- Slides on a fire nozzle: forward it gathers the water into a jet, back it lets it spread as fog.
- Datum: a point on the jet's axis, distances forward, sleeve in its drawn position.
- Nozzle body: a 76 mm land from 127 to 222 mm. A baffle throws the water outward at 228 mm.
- Travel: 18 mm back and 12 mm forward; both ends must stay guided and sealed.
- An actuator's rod, 76 mm from the axis, pushes at 222 mm through an M8 screw and a 12 mm post; 750 N peak.
- A rubber bumper ring, 92 mm inside and 10 mm thick, protects the front.
- Grit and heat. Spray from the mouth must not run back between sleeve and body.
- 100 a year.

The push comes from one side, so the risk is that the sleeve cocks. Two PTFE guide rings with 55 mm between centres share it: 750 × 76 / 55 = 1,040 N each. It would jam only above a friction of 55 / (2 × 76) = 0.36, far more than PTFE has. An O-ring lies between them. At both ends of travel all three stay on the land.

The sleeve runs from 146 to 250 mm with a 76.5 mm bore, so metal never touches the body. It thickens to 93 mm at the post, which gives the M8 thread 7.7 mm. In front it grows to 100 mm to hold the bumper in a groove, and flares inside.

36 slots, 5 mm wide and deep, leave teeth that break the fog. It is turned from 6061-T6 tube, the teeth are milled, and hard anodising resists grit.

The part in CadQuery (millimetres):

```python
"""Pattern sleeve."""

import cadquery as cq

LAND = 76
LAND_PLAY = 0.1
RING_DEEP = 2
RING_W = 3.15
SLEEVE, SLEEVE_D, SLEEVE_NECK, BELL_D, BUMPER, BUMPER_CORD, FOG_TEETH = (146, 250), 86, 93, 102, 238, 10, 36
SLEEVE_BORE, SLEEVE_RING, GUIDES, GUIDE_STRIP = 76.5, 195, (149, 204), (4, 1.5)  # the sleeve carries its O-ring between two PTFE guide rings
ROD_PIN = 222

SEAL_BORE = LAND + LAND_PLAY
SLEEVE_PIN, FOG_NOTCH = (SLEEVE_NECK / 2 - 0.5, 0, ROD_PIN), (5, 5)
SLEEVE_GROOVE, GUIDE_GROOVE = SEAL_BORE + 2 * RING_DEEP, SEAL_BORE + 2 * GUIDE_STRIP[1]


def bore(d, start, end):
    """A cylinder along z, to be cut away."""
    return cq.Workplane("XY", origin=(0, 0, start)).circle(d / 2).extrude(end - start)


def sleeve_blank():
    r, bell, groove = SLEEVE_BORE / 2, BELL_D / 2, BUMPER_CORD / 2
    bottom, top = SLEEVE
    neck = (ROD_PIN - 20, ROD_PIN - 8)
    blank = (
        cq.Workplane("XZ")
        .polyline([
            (r, bottom + 1), (r + 1, bottom),
            (SLEEVE_D / 2 - 1, bottom), (SLEEVE_D / 2, bottom + 1),
            (SLEEVE_D / 2, neck[0]), (SLEEVE_NECK / 2, neck[1]), (SLEEVE_NECK / 2, ROD_PIN + 7),
            (bell - 1, BUMPER - groove - 1), (bell - 1, BUMPER - groove), (bell - groove, BUMPER - groove),
            (bell - groove, BUMPER + groove), (bell - 1, BUMPER + groove),
            (bell - 1, top - 1), (bell - 2, top), (44, top), (r, top - 14),
        ])
        .close()
        .revolve(360, (0, 0, 0), (0, 1, 0))
        .edges("%CIRCLE")
        .filter(lambda e: any(abs(e.Center().z - z) < 0.01 for z in neck))
        .fillet(3)
    )
    blank = blank.cut(bore(SLEEVE_GROOVE, SLEEVE_RING, SLEEVE_RING + RING_W))
    for z in GUIDES:
        blank = blank.cut(bore(GUIDE_GROOVE, z, z + GUIDE_STRIP[0]))
    return blank


notches = (
    cq.Workplane("XY", origin=(0, 0, SLEEVE[1] - FOG_NOTCH[1]))
    .polarArray((38 + BELL_D / 2) / 2, 0, 360, FOG_TEETH)
    .rect(BELL_D / 2 - 38, FOG_NOTCH[0])
    .extrude(FOG_NOTCH[1])
)
pin_hole = cq.Workplane("YZ", origin=SLEEVE_PIN).circle(8 / 2).extrude(-16)
pin_seat = cq.Workplane("YZ", origin=SLEEVE_PIN).circle(12.5 / 2).extrude(2)

result = sleeve_blank().cut(notches).cut(pin_hole).cut(pin_seat)
```
